Water samples of 1 L are stirred, settled and judged by eye in beakers. Design the beaker's wall; 800 a year.

It is cemented onto a clear acrylic disc, ⌀110 × 4, whose top is zero height. Front is where the operator stands. A sampling tap with an M16 thread goes through the wall at height 96, turned 32° to the left of the front. Its flange face lies 56 from the beaker's axis, and a sealing ring ⌀24 × 3 in front of the wall is to be squeezed to 2.5.

Reagent tubes swing past on a radius of 48.7 about a level axis at height 221, 67 in front of the beaker's axis; that axis can sag by 3. A blade 50 wide stirs at up to 1200 rpm. The operator reads the volume from the front in steps of 100 mL.

Flocs have to be seen, so the wall is clear acrylic, cut from cast tube of 110 mm with a 4 mm wall. It cements well to its base.

One litre stands 122.4 mm deep in the 102 mm bore. A height of 166 mm leaves 44 mm against splashing. The rim's front edge is then 56.3 mm from the tubes' axis, so they still pass with over 4 mm to spare when that axis sags.

The 44 mm alone would not hold a full litre at 1200 rpm. In a smooth round bore the water turns with the blade, and by the time it reaches the rim the hollow in its middle takes up about 400 mL, while only 356 mL is free above the litre. So it would spill, and the tubes leave no room for a taller wall. Two upright strips of clear acrylic, 6 mm wide and 3 mm thick, are therefore cemented inside over the full height, at the left and right, to break the swirl. They stay 20 mm clear of the blade. They displace 4 mL of the litre, which the scale leaves out.

The strips also load the stirring motor more, and it is rated for 0.1 N m. With them I reckon on a power number of about 4: 4 × 1000 kg/m³ × (20/s)³ × (0.05 m)⁵ is 10 W, or 0.08 N m at 1200 rpm. Strips of the usual tenth of the bore, 10 mm, would take about 0.12 N m.

No sum shows that 6 mm is wide enough, so 1200 rpm with a full litre is not yet met. The width must be tried at that speed before the walls are ordered, and the trial must also show that the loose beaker does not turn on its seat. Until then the stirrer's program must be limited to 600 rpm with a full litre; the water then climbs even a smooth wall by only about 16 mm.

A flat ring cannot seal on a round wall. I mill a flat 26 mm across at 53.5 mm from the axis, which squeezes the 3 mm ring to 2.5. The wall keeps 2.5 mm there. The tap's hole is 16.5 mm.

The scale is engraved at the front, beside the tap's flat. Eleven ticks, 12.24 mm apart, run from 0 to 1000 mL, long and short in turn. They are up to 1.2 mm deep and cannot wash off.

CAD program (CadQuery, mm):

```python
"""Beaker wall. It stands on the base; the scale reads from 0, at its foot, to 1000 mL."""

import math
import cadquery as cq

BEAKER_D, BEAKER_H, BEAKER_T = 110, 170, 4
BAFFLE_W, BAFFLE_T = 6, 3  # strips cemented inside to break the swirl; the width is still to be tried
TICK_STEP = 100_000 / (math.pi * (BEAKER_D / 2 - BEAKER_T) ** 2)  # 100 mL
TICK_W, TICK_LONG, TICK_SHORT, TICK_DEPTH, TICKS = 1.5, 19, 9, 1.2, 10  # engraved with a flat mill
TAP_Z = 100
TAP_TURN = 32
TAP_HOLE = 16.5
TAP_SEAT_X = 53.5
TAP_SEAT_D = 26

SCALE = [(k * TICK_STEP, TICK_SHORT if k % 2 else TICK_LONG) for k in range(TICKS + 1)]  # height and length of each tick

wall = (
    cq.Workplane("XY")
    .circle(BEAKER_D / 2)
    .circle(BEAKER_D / 2 - BEAKER_T)
    .extrude(BEAKER_H - BEAKER_T)
    .rarray(BEAKER_D - BEAKER_T - BAFFLE_W - BEAKER_T / 2, 1, 2, 1)  # at the left and right; drawn into the wall, to join it
    .rect(BAFFLE_W + BEAKER_T / 2, BAFFLE_T)
    .extrude(BEAKER_H - BEAKER_T)
)

scale = cq.Sketch().push([(-TICK_LONG / 2, SCALE[-1][0] / 2)]).slot(SCALE[-1][0], TICK_W, angle=90)
for z, length in SCALE:
    scale = scale.push([((length - TICK_LONG) / 2, z)]).slot(length, TICK_W)
engraving = (
    cq.Workplane("XZ", origin=(0, -(BEAKER_D / 2 - TICK_DEPTH), 0))
    .placeSketch(scale.reset().clean())
    .extrude(2 * TICK_DEPTH)
)

tap = (
    cq.Workplane("XZ", origin=(0, -TAP_SEAT_X, TAP_Z - BEAKER_T))
    .circle(TAP_SEAT_D / 2)  # a flat seat for the tap's seal
    .extrude(BEAKER_T)
    .moveTo(0, 0)
    .circle(TAP_HOLE / 2)
    .extrude(-2 * BEAKER_T)
    .rotate((0, 0, 0), (0, 0, 1), -TAP_TURN)
)

result = wall.cut(engraving).cut(tap)
```
